On a hub motor's fixed 17 mm axle, this part fills the 13 mm between the swing arm's aluminium face and the inner ring of a 6203 bearing. The axle nut clamps the whole stack with 25 kN, and the aluminium should see no more than about 40 MPa around its 16.5 mm hole. A rotary lip seal for a 22 mm shaft turns round the part at up to 550 rpm, between 4 and 11 mm from the arm; the motor's cover, also turning, begins 3.5 mm from the arm with a 35 mm opening. Mud and water reach the seal from outside. The yearly need is 400.

Three jobs meet here: spread the clamp force on soft metal, carry it to the bearing, and give a seal a track that neither rusts nor wears. Stainless 420 can be hardened to 48 HRC, so I turn it from bar, harden it, and grind the bore and the seal's track.

A flange of 34 x 3 mm lies on the arm. With its edge broken it presses 648 mm², or 39 MPa. It ends 0.5 mm short of the turning cover. From there a 22 mm sleeve runs to the bearing. The chamfered end has 118 mm² left, which 25 kN loads to 212 MPa, easy for hardened steel.

The bore is 17.05 mm, so it slides over the axle's journal. A 0.5 mm radius joins sleeve and flange, clear of the seal. At 550 rpm the lip runs at only 0.63 m/s.

CAD program (CadQuery, mm):

```python
"""Axle spacer. Stands between the arm and the inner bearing; the lip seal runs on it, so it is hardened and ground."""

import cadquery as cq

BEARING = (17, 40, 12)
BEARING_Z = (13, 57)
SEAL = (22, 35, 7)
SPACER_FLANGE = (34, 3)

bore_r = (BEARING[0] + 0.05) / 2
seal_r = SEAL[0] / 2
flange_r, flange_t = SPACER_FLANGE[0] / 2, SPACER_FLANGE[1]
high = BEARING_Z[0]
flange_edge = 0.3
edge = 0.5
radius = 0.5

result = (
    cq.Workplane("XZ")
    .moveTo(bore_r, 0)
    .lineTo(flange_r - flange_edge, 0)
    .lineTo(flange_r, flange_edge)
    .lineTo(flange_r, flange_t - flange_edge)
    .lineTo(flange_r - flange_edge, flange_t)
    .lineTo(seal_r + radius, flange_t)
    .tangentArcPoint((-radius, radius), relative=True)
    .lineTo(seal_r, high - edge)
    .lineTo(seal_r - edge, high)
    .lineTo(bore_r, high)
    .close()
    .revolve(360, (0, 0, 0), (0, 1, 0))
)
```
